A steel collar sits on the hot barrel of a handheld plastic welding extruder, and this hand-turned lever locks it there; its knob is also the foot that keeps the hot jacket off the bench when the tool is laid on its right side. Measured outward from the barrel's axis, the barrel's surface is at 12 mm at up to 260 °C, the collar's M8 thread ends at 20 mm, the jacket's wall is at 21.5 mm with an opening 16 mm wide, and the tool's plastic shells reach about 49 mm, which the foot must clearly pass. The bought bakelite knob is 13.5 mm across and 16 mm long with an M6 thread 12 mm deep, and the lever must stand the tool's weight of 57 N pushed sideways at the knob's outer end; yearly need 3,000.

One end touches a barrel at 260 °C and the other is held in the fingers, so I want a metal that carries little heat. Stainless steel conducts about a third as well as carbon steel, and grade 303 turns and threads easily. It doesn't make the knob safe to touch, though: with 37 mm of bare shank outside the collar, and air and radiation taking about 20 W/m²K from shank and knob, the knob still settles at roughly 120 °C, which burns bare fingers. So the lever is turned only with the barrel cold or in a heat-proof glove, and the manual must say so. The part is all round, so it comes straight off the lathe.

The tip has 9.5 mm of M8 thread. Its run-out groove starts there, outside the collar's thread, which is 8 mm long. From tip to knob seat I take 45 mm. That puts the knob's end 12 + 45 + 16 = 73 mm from the axis, well past the shells at about 49 mm.

Sideways, 57 N acts 51.5 mm from the groove, whose floor is 6.4 mm across. That is 2.9 N m, or about 115 MPa, which 303 bears.

The knob screws on an M6 stud 11 mm long, just short of its 12 mm hole, so it tightens against a 12 mm shoulder and not on the thread's end.

The part in CadQuery (millimetres):

```python
"""Locking lever. Its tip locks the collar on the barrel, and its knob keeps the hot jacket off the bench when the tool is laid down.
z runs outward from the tip, which stands on the barrel's surface, 12 mm from the barrel's axis."""

import cadquery as cq

LEVER_L = 45
LEVER_D = 8
LEVER_KNOB_D = 13.5
LEVER_TIP = 12
LEVER_STUD = 11
LEVER_THREAD = 8
LEVER_KNOB_THREAD = 6
LEAD_IN = 0.5
PITCHES = {3: 0.5, 4: 0.7, 5: 0.8, 6: 1, 8: 1.25, 10: 1.5}


def ring_groove(d, z0, z1):
    """The ring to cut from a part for a groove down to the diameter d."""
    return cq.Workplane("XY", origin=(0, 0, z0)).circle(d / 2 + 4).circle(d / 2).extrude(z1 - z0)


seat = LEVER_KNOB_D - 1.5
lever = (
    cq.Workplane("XY")
    .circle(LEVER_D / 2)
    .extrude(LEVER_L - 2)
    .faces("<Z")
    .edges()
    .chamfer(0.8)
    .faces(">Z")
    .workplane()
    .circle(seat / 2)
    .extrude(2)
    .edges(cq.selectors.RadiusNthSelector(-1))
    .edges("<Z")
    .chamfer(LEAD_IN)
    .faces(">Z")
    .workplane()
    .circle(LEVER_KNOB_THREAD / 2)
    .extrude(LEVER_STUD)
    .faces(">Z")
    .edges()
    .chamfer(0.8)
)
for d, shoulder, way in ((LEVER_THREAD, LEVER_TIP, -1), (LEVER_KNOB_THREAD, LEVER_L, 1)):
    lever = lever.cut(ring_groove(d - 1.3 * PITCHES[d], shoulder, shoulder + 2 * way * PITCHES[d]))

result = lever
```
